Design the elbow of a robot's upper arm: it turns on a shaft, is moved by a rod on a tail behind it, and holds the front arm. Datum: elbow axis; x forward, y left, z up, mm.

- It turns between fork faces at y ±108. Taper bearings 60 × 95 × 23 at y ±68 to ±91, with 75 × 95 × 10 seals outside and 70 × 85 × 8 seals inside, on a Ø70 sleeve. A Ø6 gauge pin through the fork's right side at x 15, z 100 sets the elbow's zero, with the arm level and the fork upright.
- Push rod: pin at x −458, z 40; eye 56 wide, centred at y −93; bearings 40 × 68 × 19, 42 to 61 either side, with 50 × 68 × 8 seals inside them at 32 to 40 and caps outside, each on four M6 screws at Ø98; 60 kN.
- Front arm: face x 290; ten M12 screws at y 0, ±34, ±68, z 4 and 182; Ø10 dowels at y ±76, z 93; 6 kN m bending.
- Nine cables and hoses rise past the shaft and go forward into the arm; fitters must reach them.
- 400 a year, dust and splashes.

Three joints and a cable way meet here, so the casing is a hollow box, sand cast in ductile iron on its side round a core. Iron suits the place: forces are highest here, and the weight sits on the elbow itself.

The walls are about 13 mm. The hub faces stand at y ±102, 6 mm inside the fork. Between the inner seals the casing is open for 104 mm, so the lines pass round the shaft's sleeve without touching grease. The tail narrows toward the right and ends in a fork with a 62 mm slot, which holds the rod's pin at both ends.

At the joint face the box thickens to a frame for the ten M12 threads. The rows lie 178 mm apart, so 6 kN m pulls 6 / 0.178 = 34 kN on five screws, 7 kN each. A covered opening in the right wall gives access to the lines.

CAD program (CadQuery, mm):

```python
"""Elbow casing."""

import math
import cadquery as cq


class Eye(tuple):
    """A circle (u, v, radius) that an outline wraps."""


def polar(length, angle, about=(0, 0)):
    return about[0] + length * math.cos(math.radians(angle)), about[1] + length * math.sin(math.radians(angle))


TAIL = polar(460, 175)  # push rod pin
PUSH_ROD_Y = -93
DRAFT = 1.2
SLOPE = math.tan(math.radians(DRAFT))
LEAD_IN = 0.8
ZERO_PIN = 6  # a reamed hole on each side of every axis takes the gauge that sets its zero
GREASE_NIPPLE_D = 6  # thread, major diameter
GREASE_NIPPLE_DEEP = 5.5  # length of the thread
PIVOT_BEARING = (40, 68, 19, 14.5)  # ISO 355, 32008: bore, outside, width, width of the outer ring
ELBOW_BEARING = (60, 95, 23, 17.5)  # ISO 355, 32012
INTERFERENCE = 0.03  # of an outer ring in its seat, N7
PIVOT_SEAT = PIVOT_BEARING[1] - INTERFERENCE
ELBOW_SEAT = ELBOW_BEARING[1] - INTERFERENCE
INNER_SEAL = (70, 85, 8)
ELBOW_SHOULDER = 34  # depth of an outer ring's seat
FORK_HALF = 69
FORK_GAP = 31
FORK_FEED = 43.3  # from the fork's middle: between seal and bearing
ELBOW_ZERO = (15, 100)
CASING_ROWS = [(-450, -159, -27, -8, 95), (-380, -159, -27, 2, 126), (-290, -132, 48, 10, 160), (-190, -100, 92, 12, 188), (-120, -95, 95, 8, 197), (275, -92, 92, 0, 197)]
CASING_PARTING = -60
CASING_HUB = 102
HARNESS_SLOT = 52  # half width
CASING_PLUGS = [(-110, 64), (95, 64), (95, -64)]  # blanked threads for the user's fittings
CASING_COVER = (152, 136)
CASING_COVER_AT = (168, 95)
ARM_JOINT = 290
JOINT_FLANGE = (94, -12, 199)  # half width, underside, top
ARM_JOINT_SCREWS = [(y, z) for z in (4, 182) for y in (-68, -34, 0, 34, 68)]
ARM_DOWELS = [(-76, 93), (76, 93)]


def outline(workplane, corners, inset=0):
    """A wire round corners (u, v, radius) and Eyes, counterclockwise, drawn in by inset."""
    pairs = zip(corners, [*corners[1:], corners[0]])
    eye_radius = lambda c: c[2] if isinstance(c, Eye) else 0
    normals = [math.degrees(math.atan2(b[1] - a[1], b[0] - a[0]) - math.acos((eye_radius(a) - eye_radius(b)) / math.dist(a[:2], b[:2]))) for a, b in pairs]
    arcs = []
    for k, corner in enumerate(corners):
        start, turn, centre, r = normals[k - 1], (normals[k] - normals[k - 1]) % 360, corner[:2], corner[2]
        if not isinstance(corner, Eye):
            centre = polar(-r / math.cos(math.radians(turn / 2)), start + turn / 2, centre)
        arcs.append([polar(r - inset, start + part * turn, centre) for part in (0, 0.5, 1)])
    path = workplane.moveTo(*arcs[0][0])
    for k, (first, middle, last) in enumerate(arcs):
        if k:
            path = path.lineTo(*first)
        if first != last:
            path = path.threePointArc(middle, last)
    return path.close().val()


def lofted(wires, edges=(0, 0)):
    """A ruled body through wires; edges rounds the rims of its two ends, which lie across y."""
    body = cq.Workplane(obj=cq.Solid.makeLoft(wires, True)).clean()
    for wire, r in zip((wires[0], wires[-1]), edges):
        if r:
            level = wire.Center().y
            body = body.edges().filter(lambda e: abs(e.Center().y - level) < 1e-3).fillet(r).clean()
    return body


def drafted(start, end, parting):
    """Levels from start to end, each with the inset of walls that are drafted away from the parting."""
    widest = min(max(parting, start), end)
    return [(level, abs(level - widest) * SLOPE) for level in sorted({start, widest, end})]


def slab(corners, start, end, edges=(0, 0), parting=CASING_PARTING):
    """An outline from start to end along y, with drafted walls."""
    return lofted([outline(cq.Workplane("XZ", origin=(0, y, 0)), corners, inset) for y, inset in drafted(start, end, parting)], edges)


def boss(spot, r, start, end, edge):
    """A round slab."""
    return lofted([cq.Workplane("XZ", origin=(spot[0], y, spot[1])).circle(r - inset).val() for y, inset in drafted(start, end, CASING_PARTING)], (edge, edge))


def limb(rows, r, parting):
    """A cast beam through rows (level, right, left, low, high); its two broad faces fall away from the parting at that y."""
    sections = []
    for level, right, left, low, high in rows:
        a, b = (abs(y - parting) * SLOPE for y in (right, left))
        corners = [(right, low + a, r), (parting, low, 0), (left, low + b, r), (left, high - b, r), (parting, high, 0), (right, high - a, r)]
        sections.append(outline(cq.Workplane("YZ", origin=(level, 0, 0)), corners))
    return lofted(sections)


def span(u0, u1, v0, v1, r):
    return [(u0, v0, r), (u1, v0, r), (u1, v1, r), (u0, v1, r)]


def seat(d, start, end):
    """Bored to size, with a lead-in."""
    return [(d / 2 + LEAD_IN, start), (d / 2, start + LEAD_IN), (d / 2, end)]


def through(d, depth):
    return [(d / 2, 0), (d / 2, depth), (0, depth)]


def blind(d, depth, pilot, deeper=0):
    """A tapped or reamed hole, with the end of the pilot drill that went before."""
    end = [(pilot / 2, depth + deeper)] if deeper else []
    return [(d / 2, 0), (d / 2, depth), (pilot / 2, depth), *end, (0, depth + deeper + 0.3 * pilot)]


def holes(places, profile):
    """Tools of a profile (radius, depth), at the points of a workplane that faces out of the metal."""
    tool = cq.Workplane("XZ").polyline([(0, 0), *((r, -depth) for r, depth in profile)]).close().revolve(360, (0, 0, 0), (0, 1, 0)).val()
    return places.eachpoint(lambda place: tool.moved(place), True)


def grease_hole(spot, y, r, angle, depth):
    """From a nipple on a cast boss: its taper thread is tight before its hexagon seats."""
    x, z = polar(r + 0.5 - abs(y - CASING_PARTING) * SLOPE, angle, spot)
    out = polar(1, angle)
    rim = cq.Workplane(cq.Plane(origin=(x, y, z), xDir=(0, 1, 0), normal=(out[0], 0, out[1])))
    thread = GREASE_NIPPLE_DEEP + 2
    return holes(rim, [(GREASE_NIPPLE_D / 2, 0), (GREASE_NIPPLE_D / 2, thread), (2.5, thread), (2.5, depth), (0, depth)])


# casting
cover_x, cover_z = CASING_COVER_AT
cover_a, cover_b = CASING_COVER[0] / 2 + 3, CASING_COVER[1] / 2 + 3
half, under, top = JOINT_FLANGE
flange = (
    cq.Workplane("YZ", origin=(ARM_JOINT - 32, 0, (under + top) / 2))
    .rect(2 * half, top - under)
    .extrude(32)
    .edges("|X")
    .fillet(12)
)
casing = (
    limb(CASING_ROWS, 16, CASING_PARTING)
    .union(slab([Eye((0, 0, 84)), (130, 30, 8), (-140, 40, 8)], -90, 90, edges=(5, 5)))
    .union(boss((0, 0), 76, -CASING_HUB, CASING_HUB, edge=3))
    .union(boss(TAIL, 63, PUSH_ROD_Y - FORK_HALF, PUSH_ROD_Y + FORK_HALF, edge=2))
    .union(flange)
    .union(slab(span(cover_x - cover_a, cover_x + cover_a, cover_z - cover_b, cover_z + cover_b, 34), -98, -85, parting=0))
    .union(slab(span(-15, 72, 86, 146, 8), -103, -85, edges=(3, 0), parting=0))  # zero mark
)

casing = casing.cut(limb([(-340, -128, -10, 22, 124), (-290, -118, 32, 23, 146), (-190, -87, 79, 25, 175), (-120, -82, 82, 22, 184), (225, -80, 80, 16, 184), (255, -62, 62, 32, 154),
                          (ARM_JOINT, -62, 62, 32, 154)], 12, -40))
for side in (-1, 1):
    casing = casing.union(cq.Workplane("XZ", origin=(0, side * HARNESS_SLOT, 0)).circle(62).extrude(-side * (90 - HARNESS_SLOT)))  # bearing hubs

# the harness comes in round the shaft
casing = casing.cut(cq.Workplane(origin=(-12.5, 0, -30)).box(245, 2 * HARNESS_SLOT, 180).edges("|Y").fillet(10))
casing = casing.cut(cq.Workplane("XZ", origin=(0, CASING_HUB, 0)).circle(36).extrude(2 * CASING_HUB))

casing = casing.cut(cq.Workplane("XZ", origin=(cover_x, -70, cover_z)).rect(100, 84).extrude(30).edges("|Y").fillet(30))

fork_slot = (
    cq.Workplane("XZ", origin=(0, PUSH_ROD_Y + FORK_GAP, 0))
    .polyline([(-540, -40), (-320, -40), (-385, 60), (-345, 160), (-540, 160)])
    .close()
    .extrude(2 * FORK_GAP)
    .edges(cq.selectors.NearestToPointSelector((-385, PUSH_ROD_Y, 60)))
    .fillet(30)
)
casing = casing.cut(fork_slot)

# machined holes
hub_depth = CASING_HUB - HARNESS_SLOT
hub_bore = [*seat(ELBOW_SEAT, 0, ELBOW_SHOULDER), *seat(INNER_SEAL[1], ELBOW_SHOULDER, hub_depth), (0, hub_depth)]
fork_bore = [*seat(PIVOT_SEAT, 0, FORK_HALF - FORK_GAP), (0, FORK_HALF - FORK_GAP)]
for plane, side in (("XZ", -1), ("ZX", 1)):
    fork_face = cq.Workplane(plane, origin=(TAIL[0], PUSH_ROD_Y + side * FORK_HALF, TAIL[1]))
    casing = (
        casing.cut(holes(cq.Workplane(plane, origin=(0, side * CASING_HUB, 0)), hub_bore))
        .cut(holes(fork_face, fork_bore))
        .cut(holes(fork_face.polarArray(98 / 2, 45, 360, 4), blind(6, 14, 5, 3)))
        .cut(grease_hole(TAIL, PUSH_ROD_Y + side * FORK_FEED, 63, 175, 32))
        .cut(grease_hole((0, 0), side * (CASING_HUB - ELBOW_SHOULDER - 4), 84, 240, 47))
    )

joint_face = cq.Workplane("YZ", origin=(ARM_JOINT, 0, 0))
casing = (
    casing.cut(holes(cq.Workplane("XY", origin=(0, 0, 198)).pushPoints(CASING_PLUGS), through(6, 20)))
    .cut(holes(cq.Workplane("XZ", origin=(0, -103, 0)).pushPoints([ELBOW_ZERO]), blind(ZERO_PIN, 12, 5.8)))
    .cut(holes(joint_face.pushPoints(ARM_JOINT_SCREWS), blind(12, 22, 10.3, 5.25)))
    .cut(holes(joint_face.pushPoints(ARM_DOWELS), blind(10, 12, 9.8)))
    .cut(holes(cq.Workplane("XZ", origin=(cover_x, -98, cover_z)).rarray(120, 100, 2, 2), through(6, 20)))
)

result = casing
```
